Turn the drive of a toy robot from a level shaft to an upright one, at 3:1. The driver is a zinc pinion with 10 teeth of module 0.5 and a profile shift of +0.3. It covers radii from 6.6 to 9.2 mm about the upright axis. Heights count down from the pinion's axis. The gear turns freely on a 4.8 mm acetal neck under a washer at 4.65 mm. Two fixed ABS pads at 6.22 mm can hold it up in mesh from beyond a radius of 6.7 mm, and a housing bore of 12.8 mm surrounds it from 6.45 to 7.95 mm. At 7.7 mm a sprung PA6 dog, which turns with the neck, presses from below with six radial ridges, 0.55 mm high with 45° flanks, between radii of 4 and 5.4 mm. It slips at 140 N mm. The gear runs in grease, and 200,000 are made a year.

Thirty teeth on a face give the ratio and the right angle in one piece. Their useful width is narrow. Inside a radius of 7.05 mm the pinion's involute has nothing left to roll on, and by 8.75 mm the tips have shrunk to 0.2 mm. I use 7.2 to 8.75 mm. At slip the teeth carry 140/8 = 17.5 N.

The flanks follow the pinion's rack at each radius, and so grow flatter outward. They stand on a raised rim, and a web of 1.5 mm joins that to the middle.

Each tooth is lofted through nine sections, 0.19 mm apart, which keeps its flanks within 0.005 mm of the rack. Straight flanks from 7.2 to 8.75 mm, with the foot held to 0.94 of the pitch, would fall up to 0.08 mm a side short of it, and the pinion would bear mostly on their inner ends.

The mesh pushes the gear down, away from the pinion. The rim's flat underside therefore rests on the two pads, while a 12.6 mm hub drops between them into the housing's bore. The hub's lower face has six grooves for the dog's ridges, 0.05 mm larger all round.

Acetal slides well on the pads and the dog. On the neck it meets acetal, a pair that wears and squeaks when dry, but there it turns only while the dog slips, and in grease. The gear is moulded, with its gate on the rim below the teeth.

CAD program (CadQuery, mm):

```python
"""Crown gear. Z runs up its axis, and the pinion's axis lies at the height CROSS_Z."""

import math
import cadquery as cq

WALL = 1.5
PLAY = 0.1  # a side, between moulded pieces
MODULE = 0.5
BACKLASH = 0.03
SHIFT = 0.3
PINION_TEETH = 10
WHEEL_TEETH = 30
CROSS_Z = 87.5
CLUTCH_NECK = 4.8
DOG_RIDGES = (4, 5.4)
DETENTS, DETENT_H, DETENT_FOOT = 6, 0.55, 1.5
CROWN_Z = 79.8
CROWN_HUB = 12.6
CROWN_WEB_Z = 81.3
CROWN_IN = 7.2
CROWN_OUT = 8.75


def slope(angle):
    return math.tan(math.radians(angle))


def detent(inner, outer, grow=0):
    """One ridge of a clutch, along x, with flanks of 45 degrees."""
    foot, h = DETENT_FOOT / 2 + grow, DETENT_H + grow
    return (
        cq.Workplane("YZ", origin=(inner - grow, 0, 0))
        .polyline([(-foot, -0.2), (foot, -0.2), (foot, 0), (foot - h, h), (h - foot, h), (-foot, 0)])
        .close()
        .extrude(outer - inner + 2 * grow)
    )


CROWN_TOP = CROWN_WEB_Z + WALL


def crown_tooth(r):
    """The section of a crown tooth at radius r: the rack that the pinion would roll on there."""
    roll, pitch = r * PINION_TEETH / WHEEL_TEETH, MODULE * PINION_TEETH / 2
    pressure = math.acos(pitch * math.cos(math.radians(20)) / roll)
    share = (math.pi / 2 + 2 * SHIFT * slope(20)) / PINION_TEETH + slope(20) - math.radians(20) - math.tan(pressure) + pressure
    half = lambda depth: roll * (math.pi / PINION_TEETH - share) - BACKLASH + (depth - roll) * math.tan(pressure)
    tip, root = pitch - MODULE * (0.85 - SHIFT), pitch + MODULE * (1.25 + SHIFT)
    return cq.Wire.makePolygon(
        [cq.Vector(r, side * half(depth), CROSS_Z - depth) for side, depth in ((-1, root + 0.05), (1, root + 0.05), (1, tip), (-1, tip))],
        close=True,
    )


root = CROSS_Z - MODULE * (PINION_TEETH / 2 + 1.25 + SHIFT)
crown = (
    cq.Workplane("XZ")
    .polyline([
        (CLUTCH_NECK / 2 + PLAY, CROWN_Z),
        (CROWN_HUB / 2, CROWN_Z),
        (CROWN_HUB / 2, CROWN_WEB_Z),
        (CROWN_OUT + PLAY, CROWN_WEB_Z),
        (CROWN_OUT + PLAY, root),
        (CROWN_IN - PLAY, root),
        (CROWN_IN - PLAY, CROWN_TOP),
        (CLUTCH_NECK / 2 + PLAY, CROWN_TOP),
    ])
    .close()
    .revolve(360, (0, 0, 0), (0, 1, 0))
)

# Nine sections keep the flanks within 0.005 mm of the rack
tooth = cq.Solid.makeLoft([crown_tooth(CROWN_IN + (CROWN_OUT - CROWN_IN) * k / 8) for k in range(9)], True)
teeth = (
    cq.Workplane("XY")
    .polarArray(0, 180 / WHEEL_TEETH, 360, WHEEL_TEETH)
    .eachpoint(lambda loc: tooth.moved(loc))
)
crown = crown.union(teeth)

ridge = detent(*DOG_RIDGES, 0.05).val()
ridges = (
    cq.Workplane("XY", origin=(0, 0, CROWN_Z))
    .polarArray(0, 0, 360, DETENTS)
    .eachpoint(lambda loc: ridge.moved(loc))
)
crown = crown.cut(ridges)

result = crown
```
